- Left side member of a spraying drone's frame. It slopes down 17.7° toward the tail and joins a front and a rear corner casting.
- Datum: the rail's middle; u runs aft along it, w up, square to it.
- Corner castings: centred at u = ±220, w = 0. The front one lies on the outboard face, the rear one on the inboard face, 20 mm apart. Each has four M5 threads at 36 x 28 mm and two 8 mm pins 34 mm apart, the pattern turned 24.7° to the rail, rising aft.
- Battery guide, inboard: M5-size screws at (-170, -15) and (-179, 14).
- Tank, inboard: 10 mm rubber bushes at u = -21 and 115, w = 0.
- Arm clips, outboard: M5 at (-91, -9), (-51, 9), (20, -9), (60, 9).
- Tank seat on top: M5 at u = 158 and 208. Tie mounts below: 6.5 mm holes at u = -168, 105, 244.
- Load: 125 N m of vertical bending at each end.
- Outdoors, wet with farm chemicals. 2,000 a year.

Everything bolts to flat faces, and the bending is vertical, so a tall box tube suits: 20 x 60 x 3 mm in 6061-T6. It's sawn to 502 mm along its middle, with both ends mitred parallel to the corner castings, drilled in a jig and painted.

The turned screw pattern sets the height. Its outer screws lie 20 mm from the centre line, and an 11 mm access hole there reaches 25.7 mm, just inside the 27 mm to the inner wall. Each corner or guide screw gets a clearance hole in the wall it clamps and an access hole opposite for head and key, so no screw crushes the box.

At the worst section, where a corner screw meets a seat hole, the modulus is about 4,400 mm³, so 125 N m gives 28 MPa.

The clips and the seat can't be reached from inside, so their holes are 7 mm, for M5 rivet nuts. The tank's bushes have 10 mm holes inboard and 15 mm holes outboard, through which they are fitted.

The model, in OpenSCAD:

```openscad
// Left rail.

$fn = 96;

CLEAR = 5.5;  // M5
ROOT_X = 293;
FRONT_Z = 597;
REAR_Z = 484;
HINGE_TILT = 7;
ARM_SWEEP = 55;
FOLD = [130, 121];  // front, rear
SLEEVE_AT = [178, 214];
FOLD_PIN_Y = 46;
RAIL_X = -84;
RAIL_SCREW_PITCH = [36, 28];
RAIL_PIN = 8;
RAIL_PIN_PITCH = 34;
RAIL_W = 20;
RAIL_H = 60;
RAIL_WALL = 3;
RAIL_END = -56;
ACCESS_D = 11;
BATTERY_X = -166.5;
GUIDE_SCREW_Z = [578, 608];
TANK_SCREW_X = [-20, 110];
TANK_BUSH = [10, 14];  // neck, flange: the tank may be 1.5 mm a side wider or narrower
MOUNT_HOLE = 6.5;
RAIL_MOUNT_X = [-168, 105, 244];
SIDES = [-1, 1];
CLIP_SCREW_X = 22;
SEAT_SCREW_X = [158, 208];
RAIL_NUT = 7;  // M5 rivet nut's hole
eps = 0.3;

// Points are [x, z], seen from the side.
function turn(p, a) = [p.x * cos(a) - p.y * sin(a), p.x * sin(a) + p.y * cos(a)];

// A point in the frame of the front (end = -1) or rear (end = 1) corner.
function corner(end, x, z = 0) =
    [end * ROOT_X, end < 0 ? FRONT_Z : REAR_Z] + turn([end * x, -end * z], HINGE_TILT);

RAIL_SPAN = corner(1, RAIL_X) - corner(-1, RAIL_X);
RAIL_SLOPE = atan2(-RAIL_SPAN.y, RAIL_SPAN.x);
RAIL_MITRE = RAIL_SLOPE + HINGE_TILT;
RAIL_HALF = norm(RAIL_SPAN) / 2 + (RAIL_END - RAIL_X) / cos(RAIL_MITRE);

// A point of the whole machine, as seen from the rail's middle.
function own(p) = turn(p - [0, (FRONT_Z + REAR_Z) / 2], RAIL_SLOPE);

// The middle of the folded arm's sleeve, along its corner's x.
function sleeve_x(k) =
    -FOLD_PIN_Y * sin(ARM_SWEEP)
    + SLEEVE_AT[k] * cos(ARM_SWEEP + FOLD[k])
    + FOLD_PIN_Y * sin(ARM_SWEEP + FOLD[k]);

// The clip's foot on the rail, square below the sleeve.
function clip_foot(k) =
    let (at = own(corner(SIDES[k], sleeve_x(k))))
    [at.x + at.y * tan(RAIL_MITRE), 0];

module drill(d) {
    translate([0, 0, -eps])
        cylinder(d = d, h = RAIL_WALL + 1 + eps);
}

module wall(at, toward, d) {
    translate([at.x, toward * RAIL_W / 2, at.y])
        rotate([toward * 90, 0, 0])
            drill(d);
}

// a clearance hole in one wall, and a hole for the head and key in the other
module pair(at, toward, d = CLEAR, access = ACCESS_D) {
    wall(at, -toward, access);
    wall(at, toward, d);
}

module rail_holes(side) {
    for (end = SIDES) {
        for (i = SIDES, j = SIDES)
            pair(own(corner(end, RAIL_X + i * RAIL_SCREW_PITCH.x / 2, j * RAIL_SCREW_PITCH.y / 2)), -side * end);
        for (s = SIDES)
            wall(own(corner(end, RAIL_X + s * RAIL_PIN_PITCH / 2)), -side * end, RAIL_PIN);
    }
    for (z = GUIDE_SCREW_Z)
        pair(own([BATTERY_X, z]), -side);
    for (x = TANK_SCREW_X)
        pair([x / cos(RAIL_SLOPE), 0], -side, TANK_BUSH[0], TANK_BUSH[1] + 1);
    for (k = [0, 1], s = SIDES)
        wall(clip_foot(k) + turn([s * CLIP_SCREW_X, 0], RAIL_MITRE), side, RAIL_NUT);
    for (x = RAIL_MOUNT_X)
        translate([x, 0, -RAIL_H / 2])
            drill(MOUNT_HOLE);
    for (x = SEAT_SCREW_X)
        translate([x, 0, RAIL_H / 2])
            rotate([180, 0, 0])
                drill(RAIL_NUT);
}

side = -1;

skew = RAIL_H / 2 * tan(RAIL_MITRE);

difference() {
    rotate([90, 0, 0])
        linear_extrude(RAIL_W, center = true)
            polygon([
                [-RAIL_HALF + skew, -RAIL_H / 2],
                [RAIL_HALF + skew, -RAIL_H / 2],
                [RAIL_HALF - skew, RAIL_H / 2],
                [-RAIL_HALF - skew, RAIL_H / 2]
            ]);
    cube([600, RAIL_W - 2 * RAIL_WALL, RAIL_H - 2 * RAIL_WALL], center = true);
    rail_holes(side);
}
```
